Needed: 20,000 a year of the lid under a small steering servo. It shuts in the electronics, keeps dust out and takes the heads of the screws that clamp the body. Sizes in mm; X and Y from the body's centre, Z up from the servo's underside.

- Middle case: 40.4 x 20 outline, seam at Z 4.8, with a lip of 39 x 18.6 hanging 0.8 below it, cut away 7.2 wide in the middle of the -X end for the grommet.
- Screws: four of 1.7 at (±17.8, ±7.6), heads 3.2 across and 1.4 high, underside of the head at Z 1.6. Heads must not stand out.
- Motor at (10.5, 0): solder tags reach down to Z 1.6.
- Circuit board: underside at Z 4.05, pressed upward by a foam pad 4 thick.
- Lead: a soft grommet at the -X end, centred at Z 3.4, with a neck of 5.8 x 3.2 that needs squeezing.
- The servo bay is 41 x 20.5.

The lid is a shallow tray with no undercuts, so it is moulded in PA6-GF30 with a straight-pull tool parted at the rim.

The floor is 1.2 mm thick. That leaves 0.4 below the motor's tags and 2.85 for the 4 mm pad, which is squeezed by 29% and keeps the board up. Walls are 1.3. At the rim they thin to a 0.6 skirt that laps over the middle case's lip with 0.1 play a side, so dust has no straight path.

Each screw head sinks into a 3.4 recess, 1.6 deep, and lies 0.2 below the surface. A corner boss leaves 2.4 mm of nylon between head and middle case to carry the clamping.

The grommet's notch is 5.4 x 2.8, 0.4 under the neck both ways. It is open at the rim, so the grommet is trapped as the lid closes.

The model, in FreeCAD:

```python
"""Bottom cover."""

import math
import FreeCAD as App
import Part
from FreeCAD import Vector

LENGTH = 40.4
WIDTH = 20
CORNER, CORNER_R = 1, 1.4  # the upright edges are chamfered on the middle case and rounded on the covers
DRAFT = 1
LOWER_SEAM = 4.8
SCREW_X, SCREW_Y = 17.8, 7.6
SCREW_CLEAR = 2
SMALL_LEAD_IN = 0.2
FIT, GAP = 0.1, 0.2  # play a side where mouldings locate, and where pieces only pass
FLOOR, WALL = 1.2, 1.3
LIP, LIP_HEIGHT = 0.6, 0.8  # half-lap between middle case and bottom cover
HEAD_RECESS_D, HEAD_SEAT = 3.4, 1.6
HEAD_BOSS_R = 2.75
BOTTOM_CHAMFER, FLOOR_R = 0.4, 0.4
DIMPLE_D, DIMPLE_DEPTH = 1.4, 0.3
GROMMET_NOTCH = (5.4, 2.8)
LEAN = math.tan(math.radians(DRAFT))
CASE_SCREWS = [(sx * SCREW_X, sy * SCREW_Y) for sx in (-1, 1) for sy in (-1, 1)]


def ring(z, corner):
    """A closed wire from the points of its +x +y corner, the middle three of which are on an arc."""
    edges = []
    last = Vector(corner[0][0], -corner[0][1], z)
    for sx, sy in ((1, 1), (-1, 1), (-1, -1), (1, -1)):
        points = [Vector(sx * x, sy * y, z) for x, y in corner[::sx * sy]]
        mid = len(points) // 2
        for point in points[:mid]:
            edges.append(Part.LineSegment(last, point).toShape())
            last = point
        edges.append(Part.Arc(last, points[mid], points[mid + 1]).toShape())
        last = points[mid + 1]
        for point in points[mid + 2:]:
            edges.append(Part.LineSegment(last, point).toShape())
            last = point
    return Part.Wire(edges)


def plan(z, inset=0):
    """The case's outline with its chamfered corners."""
    x, y = LENGTH / 2 - inset, WIDTH / 2 - inset
    c = CORNER - inset * (2 - math.sqrt(2))
    points = [(x, c - y), (x, y - c), (x - c, y), (c - x, y),
              (-x, y - c), (-x, c - y), (c - x, -y), (x - c, -y)]
    return Part.Face(Part.makePolygon([Vector(px, py, z) for px, py in points + points[:1]]))


def cover_plan(z, inset=0):
    x, y, r = LENGTH / 2 - inset, WIDTH / 2 - inset, CORNER_R - inset
    m = r * (1 - math.sqrt(0.5))
    return ring(z, [(x, y - r), (x - m, y - m), (x - r, y)])


def room(z, inset, boss_r):
    """The inside of a case piece, with a screw boss standing in each corner."""
    x, y = LENGTH / 2 - inset, WIDTH / 2 - inset
    m = boss_r * math.sqrt(0.5)
    return ring(z, [
        (x, SCREW_Y - boss_r),
        (SCREW_X, SCREW_Y - boss_r),
        (SCREW_X - m, SCREW_Y - m),
        (SCREW_X - boss_r, SCREW_Y),
        (SCREW_X - boss_r, y),
    ])


def edges_at(shape, z):
    """The edges that lie flat at that height."""
    return [e for e in shape.Edges if all(abs(v.Z - z) < 1e-4 for v in e.Vertexes)]


def hollow(mouth, floor):
    """A drafted pocket from its mouth, with a rounded floor."""
    draw_in = (mouth - floor) * LEAN
    pocket = Part.makeLoft([
        room(floor, WALL + draw_in, HEAD_BOSS_R + draw_in),
        room(mouth, WALL, HEAD_BOSS_R),
    ], True, True)
    return pocket.makeFillet(FLOOR_R, edges_at(pocket, floor))


cover = Part.makeLoft([cover_plan(0, LOWER_SEAM * LEAN), cover_plan(LOWER_SEAM)], True, True)
cover = cover.makeChamfer(BOTTOM_CHAMFER, edges_at(cover, 0))
cover = cover.cut(plan(LOWER_SEAM - LIP_HEIGHT, WALL - LIP - FIT).extrude(Vector(0, 0, LIP_HEIGHT)))
cover = cover.cut(hollow(LOWER_SEAM - LIP_HEIGHT, FLOOR))

notch_length = 2 * WALL + GAP
notch_width, notch_height = GROMMET_NOTCH
cover = cover.cut(Part.makeBox(
    notch_length, notch_width, notch_height,
    Vector(WALL - LENGTH / 2 - notch_length / 2, -notch_width / 2, LOWER_SEAM - notch_height),
))

for x, y in CASE_SCREWS:
    cover = cover.cut(Part.makeCone(
        HEAD_RECESS_D / 2 + HEAD_SEAT * LEAN, HEAD_RECESS_D / 2, HEAD_SEAT, Vector(x, y, 0)))
    cover = cover.cut(Part.makeCylinder(SCREW_CLEAR / 2, LOWER_SEAM - HEAD_SEAT, Vector(x, y, HEAD_SEAT)))

cover = cover.cut(Part.makeCylinder(DIMPLE_D / 2, DIMPLE_DEPTH))
cover = cover.cut(Part.makeCone(DIMPLE_D / 2 + SMALL_LEAD_IN, DIMPLE_D / 2, SMALL_LEAD_IN))

result = cover
Part.show(result)
```
